The lid of a cargo drone's hold is made of two formed plastic shoulders with a gap down the middle. We need the piece that closes the gap and joins the two.

Measure x from the craft's mid plane, y aft from its middle and z from the floor. Each shoulder offers a bonding ledge that starts at x = 120. It ends at a seam at x = 127 where y = -961, widening to x = 188 from y = -380 aft. Across the craft the ledges are level. They lie 1.6 mm below the finished surface, which rises straight from (y -961, z 826) towards (-400, 1204), turns over on a 950 mm radius and falls straight to (690, 1075).

The shoulders are ASA, painted silver. Expect sun, light rain, wind and hands. 120 a year.

Because the ledges are level across, this surface curves in one direction only. It needs no mould: I laser-cut a flat blank of ASA and roll it warm to the 950 mm radius, leaving both ends straight. Sprung cold into place, it would keep pulling at its bond.

ASA matches the shoulders, so all three pieces grow alike in the sun and the bond isn't sheared. The sheet is 1.5 mm thick, which leaves 0.1 mm for adhesive in the 1.6 mm step and brings the top flush.

The edges follow the seams, so the strip is 254 mm wide at the nose and 376 mm over most of its length. The overlap on each ledge grows from 7 mm at the front tip to 68 mm. It is painted with the rest of the pod.

The model, in OpenSCAD:

```openscad
// Centre strip.

$fn = 96;

SKIN = 1.5;
WAIST_Z = 826;
BROW_X = 323;
HOOD_END = 690;
STRIP = [[-961, WAIST_Z], [-400, 1204], [HOOD_END, 1075]];  // the centre strip's corners (y, z); it is flat across
STRIP_R = 950;
SEAM_X = [[-961, 127, 0], [-530, 188, 150], [700, 188, 0]];

function slope(a, b) = (b[1] - a[1]) / (b[0] - a[0]);

// The value at y of a line of two straight runs whose corner is blended by a parabola.
function along(line, y) =
    let (
        before = slope(line[0], line[1]),
        after = slope(line[1], line[2]),
        past = y - line[1][0],
        half = line[1][2]
    )
    line[0][1] + before * (y - line[0][0])
        + (after - before) * (past > half ? past : pow(max(past + half, 0), 2) / (4 * half));

function steps(start, end, count) = [for (k = [0 : count]) start + (end - start) * k / count];

// The upward normal of a run that climbs at the given angle.
function normal(angle) = [-sin(angle), cos(angle)];

RISE = atan(slope(STRIP[0], STRIP[1]));
FALL = atan(slope(STRIP[1], STRIP[2]));
ARC_RUN = STRIP_R * tan((RISE - FALL) / 2);
ARC_FRONT = STRIP[1] - ARC_RUN * [cos(RISE), sin(RISE)];
ARC_CENTRE = ARC_FRONT - STRIP_R * normal(RISE);

// The strip's line from front to rear, at a depth below its top.
function skin(depth) = concat(
    [STRIP[0] - depth * normal(RISE)],
    [for (angle = steps(RISE, FALL, $fn)) ARC_CENTRE + (STRIP_R - depth) * normal(angle)],
    [STRIP[2] - depth * normal(FALL)]
);

module profile() {
    top = skin(0);
    under = skin(SKIN);
    polygon(concat(top, [for (i = [len(under) - 1 : -1 : 0]) under[i]]));
}

module outline() {
    front = STRIP[0][0] - 10;
    rear = HOOD_END + 10;
    polygon(concat(
        [for (y = steps(front, rear, $fn)) [-along(SEAM_X, y), y]],
        [for (y = steps(rear, front, $fn)) [along(SEAM_X, y), y]]
    ));
}

intersection() {
    rotate([90, 0, 90])
        linear_extrude(height = 2 * BROW_X, center = true)
            profile();
    linear_extrude(height = 2 * WAIST_Z)
        outline();
}
```
